The lid of a pool robot swings on two arms. Each arm has a 6 mm pin on either side, lying in slots that are open downward. Something must close those slots.

- Datum: a screw boss, 6.6 mm across with a 2.3 mm hole for a 2.9 mm thread-forming screw. Its lower face is level with the slotted lugs.
- Pin axis: 17.5 mm ahead of the datum, 3.15 mm above that face. The pins reach 6 mm each side of the arm's middle.
- Lugs: from 2.4 to 5.2 mm each side of the middle.
- The arm is 4 mm thick, has a 5 mm radius round the pins, and swings through 105° past this part. With the lid shut its leg hangs down between the lugs, and 3 mm below them its rear edge is 6.2 mm behind the pin axis; as the lid opens, the leg swings forward.
- Load: 20 N downward on the two pins, from a hand resting on the open lid.
- Wet, chlorinated; 60,000 a year.

The part is a small fork: one end is screwed to the boss and two prongs pass under the pins, with the arm swinging between them.

It is a flat acetal plate, 13 × 28 × 3 mm, injection moulded in a plain two-part mould. Acetal slides well against the turning pins and does not corrode.

The fork's slot is 4.8 mm wide, 0.4 mm more than the arm on each side. It starts 10.5 mm from the screw, 2 mm clear of the arm's round end and, with the lid shut, 0.8 mm clear of its leg (17.5 − 6.2 − 10.5). Since the arm stands in the slot, one screw is enough: the plate cannot swing aside.

With 20 N at the pins, the weakest section is at the 3.3 mm screw hole: 20 × 17.5 / (9.7 × 3² / 6) = 24 MPa, well under acetal's yield of about 65 MPa. The pins keep 0.15 mm of play above the plate.

CAD program (CadQuery, mm):

```python
"""Hinge keeper. Closes the slots in which an arm's pins turn; about its screw."""

import cadquery as cq

CLEAR = {2.9: 3.3, 3.5: 4.0, 4.2: 4.7}
HINGE = (-70, 170)
ARM_T = 4
KEEPER_Y = -87.5
KEEPER_T = 3

reach = HINGE[0] - KEEPER_Y
keeper = (
    cq.Workplane("XY")
    .moveTo(0, (reach + 1.5) / 2)
    .rect(13, reach + 10.5)
    .extrude(-KEEPER_T)
    .edges("|Z")
    .fillet(2)
    .moveTo(0, reach + 4)
    .rect(ARM_T + 0.8, 22)
    .cutThruAll()
    .moveTo(0, 0)
    .circle(CLEAR[2.9] / 2)
    .cutThruAll()
)

result = keeper
```
